Two cables plug into the back of a scanner head, and their tugs must go to its metal frame, not to the circuit board. This plate takes them.

Zero is the middle of the frame's rear edge, which is 6.35 thick; x is across, y up.

- Frame: M3 threads at (±14, 0).
- USB Micro-B socket on the board behind: centre (−8, 12.2). The plug's shell is 12.2 × 1.8. Its two M2 jack screws, 18 apart, screw into your part.
- M8 panel connector: centre (12, 18.2), with a 10 mm nut behind.

Reckon with 50 N sideways, 30 mm out from the plate. The head's rear wall leaves 50 mm of width, from y = −8 to +35. The USB plug has to reach its socket, so the plate must be thin. It works in a dry room. Yearly: 300.

Thin, stiff and able to hold an M2 thread: that points to stainless sheet. I cut it on the laser from 304, 1.52 mm thick, tap the two M2 holes in a jig, and paint it with both threads plugged, since paint would jam the jack screws. The threads have 1.52/0.4 = 3.8 turns, enough for jack screws tightened by hand. Aluminium threads this short would wear sooner.

The plate is 42 × 29 with 2 mm corners, and covers both connectors with at least 3 mm of edge. Two 3.4 mm holes at (±14, 0) fix it to the frame.

A pull of 50 N at 30 mm is 1500 N mm. On the M8 lead it bends the plate across the USB window, where 42 − 13.7 − 2 × 2 = 24.3 mm of metal remain. That gives 1500/9.4 = 160 MPa, and 304 yields at about 205.

The USB window is 13.7 × 3.2, so the shell has 0.7 mm all round and the jack screws alone place the plug. The M8 connector has an 8.2 mm hole.

CAD program (CadQuery, mm):

```python
"""Plug plate. The middle of the frame's rear edge, the brief's zero, is at x = 0, y = 46.825 here; z = 0 lies against the frame, and z points out toward the cables."""

import cadquery as cq

CLEARANCE = {3: 3.4, 4: 4.5, 5: 5.5, 6: 6.5, 8: 9, 10: 11}
PCB_T, BRACKET_T = 1.6, 1.52
SPACER_MID = 6
PORT_THREAD = 8
FRAME_Z = 50
FRAME_T = 6.35
SPINE_END = FRAME_Z - FRAME_T
PLUG_PLATE = (42, 29)
PLUG_PLATE_SCREW = 14
USB_X = -8
USB_WINDOW = (13.7, 3.2)
INLET_AT = (12, 65)
USB_LOCK = 18
USB_LOCK_SCREW = 2
USB_HEIGHT = 1.4


def pair(r):
    return [(r, 0), (-r, 0)]


def rounded_plate(w, h, radius, centre=(0, 0)):
    return (
        cq.Workplane("XY", origin=(*centre, 0))
        .box(w, h, BRACKET_T, centered=(True, True, False))
        .edges("|Z")
        .fillet(radius)
    )


PLUG_PLATE_TAPS = [(x, FRAME_Z - FRAME_T / 2) for x, _ in pair(PLUG_PLATE_SCREW)]
USB_AT = (USB_X, FRAME_Z + SPACER_MID + PCB_T + USB_HEIGHT)
USB_LOCK_TAPS = [(USB_X + x, USB_AT[1]) for x, _ in pair(USB_LOCK / 2)]


result = (
    rounded_plate(*PLUG_PLATE, 2, (0, SPINE_END + PLUG_PLATE[1] / 2 - 0.5))
    .cut(rounded_plate(*USB_WINDOW, 0.8, USB_AT))
    .faces(">Z")
    .workplane(origin=(0, 0, 0))
    .pushPoints(PLUG_PLATE_TAPS)
    .hole(CLEARANCE[3])
    .pushPoints([INLET_AT])
    .hole(PORT_THREAD + 0.2)
    .pushPoints(USB_LOCK_TAPS)
    .hole(USB_LOCK_SCREW)
)
```
